The trail of a pocket toy gun slides 22 mm out of the body and carries a folding foot; this is its sliding arm. From the body's lower left corner in the middle plane, two closed grooves guide it: Y 27 to 30.7, X 9.2 to 47.4, out to Z ±6.6. The tunnel around it is 9.9 wide. The tunnel's roof has its underside at Y 35.05 and its ends at X 24.2 and 44.65; the arm must hold itself at both ends of the stroke, with a push of 5 to 8 N to free it. Stowed wheels above come down to Y 32.6 around X 14. A thumb must reach the arm from the belly, at Y 36.35, through a slot 4.3 wide that ends at X 29.8. With the arm stowed, the tab's root must clear a screw boss 5.4 across at X 5.3, Y 30.8. The foot's knuckle, 6.4 across and 3.7 thick, turns at X 45.4, Y 26.1 on a 1.5 × 8 mm pin knurled to 1.63 at one end. The foot's toe, 19 mm from that pin, may take 15 N.

With 22 mm of travel in a 38.2 mm groove, 16.2 is left for the tail. Its two wings fill that length, so the groove's ends are the stops, and they run with 0.15 at their tips.

The catch is a leaf moulded with the arm in ABS, which saves a spring. It is about 10.15 long, 7.2 wide and 1.1 thick at its middle, and its nose rises 0.65 above the roof's underside. Bending it takes at most 3 × 2,200 × 0.80 × 0.65 / 10.15³ = 3.3 N. A 40° flank with friction of 0.3 turns that into up to 5 N to push the arm out; the 45° flank holds it harder when out.

The rest is a girder 9.3 wide with a 1.4 web in its middle plane, cored from both sides. Its tail is lowered to Y 32.3, 0.3 under the wheels. A tab 4 wide rises to Y 37.4 for the thumb. The fork has a 4.0 gap for the knuckle, and a 1.54 seat grips the pin's knurl.

CAD program (build123d, mm):

```python
"""Trail arm. A girder with a web in its middle plane; the tail's two wings run in the shells' grooves."""

import math
from build123d import *

SEAM_Y = 36.5
WALL, RIB, DRAFT = 1.3, 1, 1
PLAY, SEAT = 0.15, 0.05  # beside a moving piece, and over and under the wings
LEAD_IN = 0.3
SLOPE = math.tan(math.radians(DRAFT))
BODY_TOP = SEAM_Y - PLAY
PIN_SEAT_D = 1.54
TRAIL_PIN_L = 8
GROOVE_X, GROOVE_Y, GROOVE_Z = 9.2, (27, 30.7), 6.6  # the trail's guide
RELIEF = 0.3
KNUCKLE, KNUCKLE_D, TRAIL_HALF, FORK_HALF = (45.4, 26.1), 6.4, 4.8, 2
ARM_Y, ARM_BAR_X, BUTT = (26.8, 34.9), 37.3, 0.25
TRAIL_WALL, FORK_WALL_ANGLES = 1.15, (145, 125)
TAIL_L, TAIL_TOP, GIRDER_TOP, RISE_X, RAMP_X = 16.2, 32.3, 32.7, (15.5, 18), (23.6, 27.5)
WEB_HALF, CHORD, WING_END = 0.7, 1.4, 3
THUMB_X, THUMB_TOP, THUMB_HALF, THUMB_ROOT_HALF = (4.3, 5.7, 7.8), 37.4, 2, 4
THUMB_ROOT = [(THUMB_X[0], 33.8), (6.2, 33.8), (9.6, 31.1), (10.9, 32.2), (7.55, ARM_Y[1]), (THUMB_X[0], ARM_Y[1])]
CATCH_X, CATCH_Y, CATCH_HALF, CATCH_NOSE_X, CATCH_BITE = (22.2, 33.5), (33.7, 34.8), 3.6, 23.35, 0.65
CATCH_OUT_RAMP, CATCH_IN_RAMP = 45, 40  # the flanks that hold it out, and in


def rect(x0, x1, y0, y1):
    return [(x0, y0), (x1, y0), (x1, y1), (x0, y1)]


def polar(centre, radius, angle):
    return (centre[0] + radius * math.cos(math.radians(angle)), centre[1] + radius * math.sin(math.radians(angle)))


def inset(points, by):
    """An anticlockwise outline with every edge moved inward."""
    moved = []
    for before, corner, after in zip(points[-1:] + points, points, points[1:] + points[:1]):
        a, b = (Vector(corner) - Vector(before)).normalized(), (Vector(after) - Vector(corner)).normalized()
        reach = by / (1 + a.dot(b))
        moved.append((corner[0] - (a.Y + b.Y) * reach, corner[1] + (a.X + b.X) * reach))
    return moved


def sketch(points, height=0, plane=Plane.XY, radius=0):
    """An anticlockwise outline at a height over the plane, its corners rounded to the radius."""
    face = Face(Wire.make_polygon([plane.from_local_coords((*point, height)) for point in points]))
    return face.fillet_2d(radius, face.vertices()) if radius else face


def disc(centre, d, height=0, plane=Plane.XY):
    return Face(Wire.make_circle(d / 2, Plane(plane.from_local_coords((*centre, height)), plane.x_dir, plane.z_dir)))


def drafted(points, start, end, plane=Plane.XY):
    """The two sections of a block or pocket that narrows by the draft from start to end."""
    return [sketch(points, start, plane), sketch(inset(points, abs(end - start) * SLOPE), end, plane)]


def lead_in(centre, d, height, way, plane=Plane.XY, size=LEAD_IN):
    """The sections of the chamfer at the mouth of a hole that runs the given way."""
    return [disc(centre, d + 2 * size, height, plane), disc(centre, d, height + way * size, plane)]


sub = Mode.SUBTRACT
half, butt_x, knuckle_r = TRAIL_HALF - RELIEF / 2, KNUCKLE[0] - BUTT, KNUCKLE_D / 2
(tip_x, root_x), (under, over) = CATCH_X, CATCH_Y
wing_end, wing_y = GROOVE_X + TAIL_L, (GROOVE_Y[0] + SEAT, GROOVE_Y[1] - SEAT)
frame = [(GROOVE_X, wing_y[0]), (RAMP_X[0], wing_y[0]), (RAMP_X[1], ARM_Y[0]), (butt_x, ARM_Y[0]), (butt_x, ARM_Y[1]), (root_x, ARM_Y[1]),
         (root_x, GIRDER_TOP), (RISE_X[1], GIRDER_TOP), (RISE_X[0], TAIL_TOP), (GROOVE_X, TAIL_TOP)]
low, high, start, end = ARM_Y[0] + CHORD, ARM_Y[1] - TRAIL_WALL, ARM_BAR_X + TRAIL_WALL, butt_x - TRAIL_WALL
ring = [polar(KNUCKLE, knuckle_r + PLAY + TRAIL_WALL, angle) for angle in FORK_WALL_ANGLES]
pockets = [
    [(wing_end + RELIEF, GROOVE_Y[1] - CHORD), (root_x, low), (ARM_BAR_X, low), (ARM_BAR_X, GIRDER_TOP), (root_x, GROOVE_Y[1]), (wing_end + RELIEF, GROOVE_Y[1])],
    [(start, low), (ring[0][0] - RIB / 2, low), *ring, (end, KNUCKLE[1] + knuckle_r + TRAIL_WALL), (end, high), (start, high)],
]
nose_y = BODY_TOP - WALL + CATCH_BITE
out_flank, in_flank = ((nose_y - over) / math.tan(math.radians(ramp)) for ramp in (CATCH_OUT_RAMP, CATCH_IN_RAMP))
catch = [(tip_x, under), (root_x + RELIEF, under), (root_x + RELIEF, over), (CATCH_NOSE_X + in_flank, over), (CATCH_NOSE_X, nose_y),
         (CATCH_NOSE_X - out_flank, over), (tip_x, over)]
thumb = [(THUMB_X[0], ARM_Y[1] - RIB / 2), (THUMB_X[2], ARM_Y[1] - RIB / 2), (THUMB_X[1], THUMB_TOP), (THUMB_X[0], THUMB_TOP)]
with BuildPart() as arm:
    loft(drafted(frame, 0, half), ruled=True)
    for pocket in pockets:
        loft(drafted(pocket, half, WEB_HALF), ruled=True, mode=sub)
    # Fork
    extrude(disc(KNUCKLE, KNUCKLE_D, FORK_HALF), TRAIL_HALF - FORK_HALF)
    extrude(disc(KNUCKLE, KNUCKLE_D + 2 * PLAY), FORK_HALF, mode=sub)
    # Cored wing, thumb tab and catch
    loft(drafted(rect(GROOVE_X, wing_end, *wing_y), 0, GROOVE_Z - PLAY), ruled=True)
    coring = rect(GROOVE_X + WING_END, wing_end - WING_END, wing_y[0] + TRAIL_WALL, wing_y[1] - TRAIL_WALL)
    loft(drafted(coring, GROOVE_Z - PLAY, WEB_HALF), ruled=True, mode=sub)
    loft(drafted(THUMB_ROOT, 0, THUMB_ROOT_HALF), ruled=True)
    loft(drafted(thumb, 0, THUMB_HALF), ruled=True)
    loft(drafted(catch, 0, CATCH_HALF), ruled=True)
    mirror(about=Plane.XY)
    extrude(disc(KNUCKLE, PIN_SEAT_D, TRAIL_HALF), -TRAIL_PIN_L - RELIEF, mode=sub)
    loft(lead_in(KNUCKLE, PIN_SEAT_D, TRAIL_HALF, -1), mode=sub)

result = arm.part
```
